In a sprayer valve's cap, a soft O-ring seals round a sliding rod. I need the loose piece that keeps it in its pocket and passes the return spring's thrust into the cap.

Take the cap's inner step as datum, facing down. Above it is the O-ring's pocket, 8.9 mm across and opening to 9.7 mm at its mouth. Below it is a recess 13.9 mm across. The rod is up to 6.2 mm across, is guided by the cap in a 6.35 mm hole, and slides 8.9 mm. The spring is 13.4 mm outside and 10.6 mm inside, and pushes up with 39 to 62 N.

Use no more than 1.2 mm of height, because the spring has little to spare before it goes solid. The piece is wet with farm chemicals. 300,000 valves a year, one in each.

A flat washer is enough, because the spring presses almost straight through it onto the cap's step. The load spreads over about 53 mm²: 62 / 53 = 1.2 MPa. Acetal carries that and is kind to the rod. Creep over years is still to be tested.

It is 0.9 mm thick and 13.6 mm across, with 0.3 mm of play in the recess. The cap should steer the rod, and the washer only close the pocket. A 6.45 mm bore, 0.05 mm a side larger than the cap's guide, would miss that: the washer can sit 0.15 mm off centre, so its edge could stand 0.1 mm inside the guide's and rub the rod. The bore is therefore 6.7 mm, just over 6.35 + 2 × 0.15 = 6.65 mm.

The mould has two plates. One pin forms the whole bore, so there is no parting flash to rub the rod. The gate sits on a flat, 6.2 mm from the axis, where its stub can't touch the recess.

The part in CadQuery (millimetres):

```python
"""Gland ring. Takes the spring's thrust into the cap and closes the pocket of the rod's O-ring.
Z runs up from the spring's face; the cap's step lies at z = GLAND_T."""

import cadquery as cq

GLAND_D = 13.6
GLAND_T = 0.9
GLAND_FLAT = 6.2  # from the axis: keeps the gate's vestige off the cap
BORE_D = 6.7  # stays outside the cap's 6.35 mm guide, even with the ring off centre

ring = (
    cq.Workplane("XY")
    .circle(GLAND_D / 2)
    .circle(BORE_D / 2)
    .extrude(GLAND_T)
)
flat = (
    cq.Workplane("XY")
    .center(GLAND_FLAT + GLAND_D / 2, 0)
    .rect(GLAND_D, GLAND_D)
    .extrude(GLAND_T)
)

result = ring.cut(flat)
```
